Under the deck of a heavy transfer cart lie compartments with hydraulic gear, and each has a flush hatch, 692 x 232 x 20 mm, in a deck opening of 700 x 240 mm. Design the piece under the deck that carries this hatch and makes up for the steel lost in the opening: the hatch's M10 screws sit 330 mm along and 70 mm across from the opening's centre, in all four corners, and the compartment walls leave 280 mm across. The deck load is 42 kN/m², the largest unit lifted out through the hatch measures 300 x 180 mm, and 80 are needed each year.

A flat ring does both jobs: its inner rim is the hatch's ledge and its outer rim is welded to the deck. It is laser-cut from 20 mm S355 and tapped M10 in four places.

The outside is 760 x 260 mm. That overlaps the deck by 30 mm at the ends and 10 mm along the sides, and leaves 10 mm to each compartment wall for the weld bead.

The clear opening is 620 x 200 mm, so the 180 mm unit passes with 10 mm on each side. This leaves a ledge 20 mm wide along the sides and 40 mm at the ends. The ends are wider because the screws are there: 15 mm of steel remains between each thread and the opening.

The hatch brings only 42 kN/m² x 0.7 x 0.24 m = 7 kN, so the thickness serves mainly to stiffen the cut deck and give the screws a full thread. All corners have a 20 mm radius.

CAD program (FreeCAD, mm):

```python
"""Box frame. Welded under the deck: it carries a box hatch and stiffens the opening."""

import FreeCAD as App
import Part
from FreeCAD import Vector

WEB_T = 20
BOX_HATCH = (700, 240, 70)
HATCH_R = 20
HATCH_SCREW_IN = 20
BOX_FRAME = (760, 260)
BOX_CLEAR = (620, 200)


def hatch_screws(opening):
    length, _, y = opening
    return [(sx * (length / 2 - HATCH_SCREW_IN), sy * y) for sx in (-1, 1) for sy in (-1, 1)]


def openings(points, d):
    return [Part.makeCylinder(d / 2, WEB_T, Vector(x, y, 0)) for x, y in points]


def rounded_box(length, width, r):
    box = Part.makeBox(length, width, WEB_T, Vector(-length / 2, -width / 2, 0))
    upright = [e for e in box.Edges if abs(e.Vertexes[0].Z - e.Vertexes[1].Z) > 1e-6]
    return box.makeFillet(r, upright)


frame = rounded_box(*BOX_FRAME, HATCH_R)
frame = frame.cut(rounded_box(*BOX_CLEAR, HATCH_R))
for hole in openings(hatch_screws(BOX_HATCH), 10):
    frame = frame.cut(hole)

result = frame
Part.show(result)
```
